The main lever of a vacuum gate valve turns on a ball bearing in a steel bracket. This part keeps the bearing's outer ring from working out of its seat.

- Bearing: 6006, 55 mm outside, of 440C steel. It lies 0.2 mm below the bracket's face, and its inner ring, 38 mm outside, turns with the shaft.
- Seat: in 304L, with only 0.02 mm of press fit.
- Bracket: three M4 threads on a 68 mm circle about the shaft, 120° apart.
- The lever sweeps past 18 mm in front of that face.
- No steady axial load; 72° swings, 80,000 cycles.
- High vacuum, with bakes at 150 °C.
- 120 needed each year.

The press fit can't be trusted in a bake. From 22 to 150 °C, 304L grows about 6.5 millionths per degree more than 440C: 55 x 128 x 6.5e-6 = 0.05 mm, against 0.02 mm of interference. The ring comes loose and could creep out, so something must stand in its way.

A flat plate does it. Its 48 mm hole overlaps the outer ring by 3.5 mm all round, and clears the turning inner ring by 5 mm. The plate lies on the bracket's face, and lets the ring move by no more than 0.2 mm.

With no steady load, 4 mm of 304L is ample. Plate and M4 heads together take 8 of the 18 mm before the lever.

The outline is a triangle with 20 mm corner radii, and reaches out only to the screws. A round plate with the same 8 mm beyond the screws' centres would be 84 mm across, and hold the ring no better. Laser cutting gives this outline without a tool; tumbling and electropolishing follow.

The part in CadQuery (millimetres):

```python
"""Bearing keeper. Holds the outer ring of the lever's bearing in its seat."""

import math

import cadquery as cq

LEVER_BEARING_LIP = 48
KEEPER_CIRCLE = 68
KEEPER_SCREWS = 3
KEEPER_FLAT = 31
KEEPER_R = 20
KEEPER_T = 4
CLEAR = {2: 2.4, 3: 3.2, 4: 4.5, 5: 5.5, 6: 6.6, 8: 9}

result = (
    cq.Workplane("XY")
    .polygon(KEEPER_SCREWS, 2 * KEEPER_FLAT / math.cos(math.pi / KEEPER_SCREWS))
    .extrude(KEEPER_T)
    .edges("|Z")
    .fillet(KEEPER_R)
    .faces(">Z")
    .workplane(origin=(0, 0, KEEPER_T))
    .hole(LEVER_BEARING_LIP)
    .polarArray(KEEPER_CIRCLE / 2, 0, 360, KEEPER_SCREWS)
    .hole(CLEAR[4])
)
```
